Design the ring that closes the feedthrough of a vacuum gauge head. It pushes a plastic header disc against a rubber seal and stops hard on metal, so that the squeeze is always the same.

Depths run inward from the rear face of the aluminium cell. An M14 × 1 thread goes 8.5 mm deep, then a 13 mm bore reaches a shoulder at 10 mm. The shoulder is open inside 11 mm. The disc, 9.9 mm across, ends flush with it. A boss 7 × 3.6 mm on the disc, with a 0.4 mm root radius and carrying two pins, runs out through the ring to 5.5 mm behind the rear face, where a circuit board sits.

The seal and an 8 bar fault push back with 193 N together. The ring must be tightened over the boss and pins. It stays in room air and sees 100 °C when the head is baked. 2,000 a year.

Brass C360 turns freely and does not gall in an aluminium thread. Its lead content does no harm on the air side.

The thread is 5.5 mm long, 4 mm of it between the end chamfers. At 193 N its shear is about 193 / (π × 13 × 4 × 0.5) = 2.4 MPa, so length is ample. Ahead of it a plain nose, 12.5 mm across and 4.5 mm long, reaches the shoulder at 10 mm depth and bears on it outside 11 mm. The same flat face presses the disc.

The 8 mm bore clears the boss by 0.5 mm at each end, and its root radius by 0.1 mm, and still supports the disc's outer 0.95 mm all round.

For tightening, an 11 mm hexagon stands 3.5 mm out of the cell, so a deep socket passes over the pins. It ends 2 mm short of the board and keeps 1.5 mm of wall at its flats. Its corners are trimmed to 12.5 mm.

The part in build123d (millimetres):

```python
"""Gland ring."""

from build123d import *

GLAND_D = 14
GLAND_L = 10
GLAND_BORE = 8
GLAND_NOSE_D, GLAND_NOSE_L, HEX_AF, HEX_H = 12.5, 4.5, 11, 3.5
UP = (Align.CENTER, Align.CENTER, Align.MIN)

with BuildPart() as gland:
    Cylinder(GLAND_D / 2, GLAND_L - GLAND_NOSE_L, align=UP)
    chamfer(gland.edges().filter_by(GeomType.CIRCLE), (GLAND_D - GLAND_NOSE_D) / 2)
    Cylinder(GLAND_NOSE_D / 2, GLAND_L, align=UP)
    # Hexagon for a deep socket, which passes over the pins
    with BuildSketch():
        RegularPolygon(HEX_AF / 2, 6, major_radius=False)
        Circle(GLAND_NOSE_D / 2, mode=Mode.INTERSECT)
    extrude(amount=-HEX_H)
    Hole(GLAND_BORE / 2)

result = gland.part
```
